A board that distributes up to 340 A hangs under the roof of a drone's battery box, above two packs. It needs a cover, so that nothing loose can bridge its live copper.

Heights run downward from the board's upper face; the origin is its centre.
- Board: 108 x 96 x 2, corner holes of 3.2 at (±49, ±43). Spacers of 5 keep it below the roof, which is 1.5 thick and has matching holes; 16 mm thread-forming screws come down through both.
- Leads lie on the board's lower face and leave level: four of 10 over the edge y = -48 at x = ±16 and ±32; two of 2.5 over y = +48 at x = ±6; eight of 4 over each side, from y = -24 at a pitch of 8.5.
- Eight fuses of 60 A sit on the board's lower face.
- Other fuses stand 12 beyond the y = -48 edge. The pack tops are 69 below the origin.
- The leads are soldered before the cover goes on.
- 60 a year.

The leads are already soldered when the cover arrives, so they can't be threaded through holes. The cover is a tray pushed up from below, with notches open at its rim. Each notch is 1 mm wider than its lead and reaches 0.5 mm past it.

The walls go on past the board to 0.5 mm below the roof, so the space above the board is shut in too, except at that slit and at the notches. Over each thick lead an empty notch would leave a window 11 wide and 5 high above the board, and an M3 nut would get through. Once the cover is screwed on, every notch is therefore filled with neutral-cure silicone of the alkoxy type, which doesn't corrode copper; the oxime type can. It goes above and all round the lead, for the square corners under a thick lead would still pass a wire of 2 mm. The tray ends 14.5 below the board's upper face. The thickest leads reach down to 12 and the floor's inner face is at 13.3, so they clear by 1.3. The fuses on the board may stand as tall as those leads, 10 mm, and no more. Walls are 1.2 thick with 0.5 mm of room round the board, which keeps the cover well inside the gap to the fuses.

Four bosses press the board up against its spacers. If the rim touched the roof at the same moment, a board 0.2 mm thin would stay loose by that much, so the rim ends 0.5 mm short of the roof. Strands of wire could pass that slit, so it is closed all round with the same silicone. To change a fuse on the board, the silicone has to be cut, and renewed afterwards. The screws pass roof, gap and board and still hold 7.5 mm of nylon, so one set fastens board and cover.

PA12 insulates, holds thread-forming screws, and prints all 22 notches at no extra cost.

CAD program (build123d, mm):

```python
"""Power cover. Shuts the board in against the roof; the leads leave through notches."""

from build123d import *

PILOT = 2.3  # for thread-forming screws of 2.9 in nylon
COVER_WALL = 1.2
BOX_SPACER = 5
POWER_BOARD = (108, 96)
POWER_SCREWS = (98, 86)
POWER_COVER_H = 14.5
RIM_GAP = 0.5  # below the roof, so that the bosses reach the board first; silicone fills it and the notches
POWER_BOARD_T = 2  # six layers of heavy copper
POWER_INLETS = (-32, -16, 16, 32)
POWER_OUTLET_Y = -24
POWER_OUTLET_PITCH = 8.5
POWER_RETURN = (6, 43)  # pads for the two leads of 2.5
PACK_LEAD_D = 10
CORE_D = 4
FEED_D = 2.5
LOW = (Align.CENTER, Align.CENTER, Align.MIN)
HIGH = (Align.CENTER, Align.CENTER, Align.MAX)
CUT = Mode.SUBTRACT
DOWN = (0, 0, -1)


def facing(point, way, x=None):
    """A place at point whose z runs along way."""
    return Plane(origin=point, x_dir=x, z_dir=way).location


def corners(x, y):
    """The four points at plus and minus x and y."""
    return [(x, -y), (x, y), (-x, y), (-x, -y)]


def sunk(diameter, depth):
    """A flat-bottomed hole below the current places."""
    Cylinder(diameter / 2, depth, align=HIGH, mode=CUT)


POWER_HOLES = corners(POWER_SCREWS[0] / 2, POWER_SCREWS[1] / 2)
POWER_OUTLETS = [POWER_OUTLET_Y + n * POWER_OUTLET_PITCH for n in range(8)]

width, length = (size + 1 for size in POWER_BOARD)
notches = [((x, -length / 2), PACK_LEAD_D) for x in POWER_INLETS] + [((side * POWER_RETURN[0], length / 2), FEED_D) for side in (-1, 1)] + [
    ((side * width / 2, y), CORE_D) for side in (-1, 1) for y in POWER_OUTLETS]
with BuildPart() as cover:
    with BuildSketch(Plane.XY.offset(RIM_GAP - BOX_SPACER)):
        RectangleRounded(width + 2 * COVER_WALL, length + 2 * COVER_WALL, 3.5 + COVER_WALL)
    extrude(amount=BOX_SPACER + POWER_COVER_H - RIM_GAP)
    with BuildSketch(Plane.XY.offset(-BOX_SPACER)):
        RectangleRounded(width, length, 3.5)
    extrude(amount=BOX_SPACER + POWER_COVER_H - COVER_WALL, mode=CUT)
    for (x, y), lead in notches:
        with Locations((x, y, -BOX_SPACER)):
            Box(lead + 1, lead + 1, BOX_SPACER + POWER_BOARD_T + lead + 0.5, align=LOW, mode=CUT)
    with Locations(*[facing((x, y, POWER_BOARD_T), DOWN) for x, y in POWER_HOLES]):
        Cylinder(3.5, POWER_COVER_H - POWER_BOARD_T, align=HIGH)
        sunk(PILOT, 10)

result = cover.part
```
